The outer side of a toy robot's boot has a round recess that wants a black centre, like the end of an axle. It is only for looks.
- Recess: 0.7 mm deep, 11.3 mm across at its floor and wider at its mouth
- In the middle of the floor: a hole 2.6 mm across, square to it, open to the hollow boot about 1.6 mm in
- Stay within 1 mm of the boot's side, as it brushes past furniture
- A small child must not be able to pick it out
- Dry rooms, dusty floors, frequent knocks
- One on each boot, so 200,000 a year

What matters is that no fingernail gets under it. The cap is 11 mm across, which leaves 0.15 mm all round at the recess's floor. Its edge is 0.9 mm high and so stands only 0.2 mm out of the recess. From there it domes to 1.4 mm, or 0.7 mm proud in the middle.

A peg 2.54 mm thick and 2.2 mm long centres it. The hole is open behind, so surplus glue has somewhere to go and the cap still seats flat. The flat back adds about 90 mm² of glued face.

At 1.4 mm it is thin enough to mould solid. Injection-moulded black ABS matches the boot's plastic for gluing, and the colour goes right through, so knocks do not show.

The part in FreeCAD (millimetres):

```python
"""Ankle cap."""

import math
import FreeCAD as App
import Part
from FreeCAD import Vector

LEAD_IN = 0.3
ANKLE_CAP_D = 11
SMALL_PEG = 2.6
GLUE = 0.06


def stem(d, length):
    """The end of a profile: a peg below z = 0, with its lead-in."""
    return [(d / 2, 0), (d / 2, LEAD_IN - length), (d / 2 - LEAD_IN, -length), (0, -length)]


def dome(r, rim, crown, steps=6):
    """Points of a shallow arc, from the axis at crown out to radius r at rim."""
    big = (r * r + (crown - rim) ** 2) / (2 * (crown - rim))
    return [(r * k / steps, crown - big + math.sqrt(big * big - (r * k / steps) ** 2)) for k in range(steps + 1)]


def domed(r, rim, crown, rest):
    """A face to revolve: a shallow arc, and the points that lead from its rim back to the axis."""
    arc = Part.Arc(*[Vector(x, 0, h) for x, h in dome(r, rim, crown, 2)]).toShape()
    lines = Part.makePolygon([Vector(x, 0, h) for x, h in [(r, rim), *rest, (0, crown)]])
    return Part.Face(Part.Wire([arc, *lines.Edges]))


def make_ankle_cap():
    profile = domed(ANKLE_CAP_D / 2, 0.9, 1.4, [(ANKLE_CAP_D / 2, 0), *stem(SMALL_PEG - GLUE, 2.2)])
    return profile.revolve(Vector(0, 0, 0), Vector(0, 0, 1), 360)


result = make_ankle_cap()
Part.show(result)
```
